Design the cylinder barrel of a 343 bar axial piston motor, 3,000 a year. Distances run outboard from its face on the port plate.

- Port plate: two kidneys, 10 mm wide, on a 104 mm circle. Oil on the face should carry about nine tenths of the thrust.
- Nine 26 mm pistons on that circle, in pressed-in bushes 29.06 mm outside and 60 mm long, reach to 14.1 mm from the face.
- Their ball joints centre on 126 mm, where 29.6 kN acts sideways.
- Shaft: 50 mm spline, 38 teeth, module 1.25, 20°, from 111 to 147 mm; 880 N m.
- Ball guide: bore 63.3 mm from 104 to 126 mm, narrowing to 58.3 at 139. Nine springs, 7 mm across and 27 long, on a 71 mm circle, push on its back at 104 mm.
- Five brake discs between 56 and 89 mm: inner teeth, 38, module 4, 20°; 630 N m.
- Room: 145 mm across up to 54 mm, then 163.
- Up to 1,900 rpm, oil to 90 °C.

The side force must not tip the barrel off the port plate. Its 22 mm spline therefore sits in a nose that reaches out under the ball joints, and the spline's middle lies within 1 mm of their centre.

The nose is 63 mm across and tapers to 58 inside the ball guide. A 3 mm radius eases its root, but the nine spring holes cut through it, to 0.25 mm from the nose's side. Its fatigue safety is estimated at only 1.3, so it needs an endurance test.

The barrel is forged in 42CrMo4, machined and hardened.

- Outside the bushes 4.3 mm of wall remains. Without help from the bush it sees 34.3 MPa x 29 / (2 x 4.3) = 116 MPa. The bush's press fit, 0.06 mm in a 29 mm seat, pushes on it with about 22 MPa and adds 74 MPa, which makes 190 MPa. Hardened 42CrMo4 bears that.
- Only a ring from 87 to 121 mm across touches the port plate. It leaves 3.5 mm of land on each side of the 10 mm slots, which sets how much oil pressure lifts the barrel.
- The spring holes lie between the bushes, with 4 mm of metal to each.
- The brake teeth are cut on the outside, 32 mm long, so all five discs can slide on them.

The part in CadQuery (millimetres):

```python
"""Barrel. Its port face lies at z = -18, and outboard is toward -z."""

from math import acos, atan2, cos, degrees, hypot, pi, radians, sin, tan
import cadquery as cq

# module, teeth
BRAKE_SPLINE = (4, 38)
BARREL_SPLINE = (1.25, 38)
PISTONS = 9
BORE_R = 13
BORE_CIRCLE_R = 52
PORT_FACE = -18
BORE_FLOOR = -30
BARREL_END = -117
CENTRE = -144
BARREL_R = 71
KIDNEY_W = 10
PORT_ANGLE = 8
FACE_LAND = 3.5
NOSE_R, NOSE_TIP_R, NOSE_CONE, NOSE_ROOT, NOSE_SPLINE = 31.5, 29, 13, 3, 22  # the barrel's spline is centred on the ball joints, so their side force cannot tip it
BUSH_R = 14.5
BUSH_L = 60
GUIDE_BACK = 22
GUIDE_SPRING_R = 35.5
PACK_TOP = -74
DISCS = 5
CORE_T = 2
LINING_T = 0.8
PLATE_T = 2.5
DISC_T = CORE_T + 2 * LINING_T
PACK_END = PACK_TOP - DISCS * DISC_T - (DISCS + 1) * PLATE_T
GUIDE_SPRING_OUTER, GUIDE_SPRING_FITTED = 7, 27


def polar(r, angle):
    return (r * cos(radians(angle)), r * sin(radians(angle)))


def tip_r(module, teeth):
    return module * (teeth / 2 + 1)


def root_r(module, teeth):
    return module * (teeth / 2 - 1.25)


def flank(gear, inner, outer, backlash=0.1, shares=(0, 0.2, 0.45, 0.7, 1)):
    """Radius and half angle of a tooth, at places up its involute."""
    module, count = gear
    pitch, pressure = module * count / 2, radians(20)
    base = pitch * cos(pressure)
    half = (module * pi / 2 - backlash) / (2 * pitch) + tan(pressure) - pressure
    side = []
    for share in shares:
        r = inner + (outer - inner) * share
        a = acos(min(1, base / r))
        side.append((r, degrees(half - tan(a) + a)))
    return side


def teeth(gear, low, high, bore_r):
    """A hobbed ring between two heights, with a tooth on +x."""
    module, count = gear
    root, tip, step = root_r(*gear), tip_r(*gear), 360 / count
    side = flank(gear, root + 0.3 * module, tip)
    foot = min(side[0][1] + degrees(0.22 * module / root), 0.48 * step)
    land = side[-1][1]
    wheel = cq.Workplane("XY", origin=(0, 0, low)).moveTo(*polar(root, -foot))
    for k in range(count):
        turn = k * step
        if k:
            wheel = wheel.lineTo(*polar(root, turn - foot))
        wheel = (
            wheel.spline([polar(r, turn - a) for r, a in side], includeCurrent=True)
            .threePointArc(polar(tip, turn), polar(tip, turn + land))
            .spline([polar(r, turn + a) for r, a in side[-2::-1]] + [polar(root, turn + foot)], includeCurrent=True)
        )
    return wheel.close().moveTo(0, 0).circle(bore_r).extrude(high - low)


def toothed_bore(gear, play=0.1):
    """Corners of the broach for an inner spline that takes this wheel."""
    module, count = gear
    side = flank(gear, spline_bore_r(gear), tip_r(*gear) + 0.1 * module, backlash=-play, shares=(0, 0.45, 1))
    return [polar(r, 360 * k / count + way * a) for k in range(count) for way in (-1, 1) for r, a in side[::-way]]


def spline_bore_r(gear):
    return root_r(*gear) + 0.45 * gear[0]


NOSE_END = CENTRE + 1 - NOSE_SPLINE / 2
BARREL_SPLINE_TOP = NOSE_END + NOSE_SPLINE
NOSE_FOOT = BARREL_END - NOSE_ROOT


def arc_slots(count, half_angle, depth, r=BORE_CIRCLE_R, width=KIDNEY_W):
    """Evenly spaced on a circle, cut down from the port face; the first lies on +x."""
    inner, outer = r - width / 2, r + width / 2
    end_r, end_angle = hypot(r, width / 2), half_angle + degrees(atan2(width / 2, r))
    slots = cq.Workplane("XY", origin=(0, 0, PORT_FACE))
    for k in range(count):
        mid = 360 * k / count
        slots = (
            slots.moveTo(*polar(inner, mid - half_angle))
            .threePointArc(polar(inner, mid), polar(inner, mid + half_angle))
            .threePointArc(polar(end_r, mid + end_angle), polar(outer, mid + half_angle))
            .threePointArc(polar(outer, mid), polar(outer, mid - half_angle))
            .threePointArc(polar(end_r, mid - end_angle), polar(inner, mid - half_angle))
            .close()
        )
    return slots.extrude(-depth)


def land_edges(land):
    return BORE_CIRCLE_R - KIDNEY_W / 2 - land, BORE_CIRCLE_R + KIDNEY_W / 2 + land


bore = spline_bore_r(BARREL_SPLINE) - 0.2
relief = tip_r(*BARREL_SPLINE) + 0.45
body = BARREL_R - 0.2
inner, outer = land_edges(FACE_LAND)
tip_chamfer = 0.5
cone_length = hypot(NOSE_R - NOSE_TIP_R, NOSE_CONE)

# turned blank
barrel = (
    cq.Workplane("XZ")
    .moveTo(relief, PORT_FACE - 3)
    .lineTo(inner, PORT_FACE - 3)
    .lineTo(inner, PORT_FACE)
    .lineTo(outer, PORT_FACE)
    .lineTo(body, PORT_FACE - 3)
    .lineTo(body, BARREL_END + 1)
    .lineTo(body - 1, BARREL_END)
    .lineTo(NOSE_R + NOSE_ROOT, BARREL_END)
    .tangentArcPoint((NOSE_R, NOSE_FOOT), relative=False)
    .lineTo(NOSE_R, NOSE_END + NOSE_CONE)
    .lineTo(
        NOSE_TIP_R + tip_chamfer * (NOSE_R - NOSE_TIP_R) / cone_length,
        NOSE_END + tip_chamfer * NOSE_CONE / cone_length,
    )
    .lineTo(NOSE_TIP_R - tip_chamfer, NOSE_END)
    .lineTo(bore, NOSE_END)
    .lineTo(bore, BARREL_SPLINE_TOP)
    .lineTo(relief, BARREL_SPLINE_TOP)
    .close()
    .revolve(360, (0, 0, 0), (0, 1, 0))
)

# brake spline
barrel = barrel.union(teeth(BRAKE_SPLINE, PACK_END, PACK_TOP - 1, BORE_CIRCLE_R))

# shaft spline
barrel = barrel.cut(cq.Workplane("XY").polyline(toothed_bore(BARREL_SPLINE)).close().extrude(NOSE_END))

# piston bores, with seats for their bushes
bores = (
    cq.Workplane("XY", origin=(0, 0, BARREL_END))
    .polarArray(BORE_CIRCLE_R, 0, 360, PISTONS)
    .circle(BORE_R + 0.5)
    .extrude(BORE_FLOOR - BARREL_END)
)
seats = (
    cq.Workplane("XY", origin=(0, 0, BARREL_END))
    .polarArray(BORE_CIRCLE_R, 0, 360, PISTONS)
    .circle(BUSH_R)
    .extrude(BUSH_L)
)
barrel = barrel.cut(bores).cut(seats)

# pockets for the guide springs
pockets = (
    cq.Workplane("XY", origin=(0, 0, NOSE_FOOT))
    .polarArray(GUIDE_SPRING_R, 180 / PISTONS, 360, PISTONS)
    .circle((GUIDE_SPRING_OUTER + 0.5) / 2)
    .extrude(CENTRE + GUIDE_BACK + GUIDE_SPRING_FITTED - NOSE_FOOT)
)
barrel = barrel.cut(pockets)

# ports
barrel = barrel.cut(arc_slots(PISTONS, PORT_ANGLE, PORT_FACE - BORE_FLOOR))

result = barrel
```
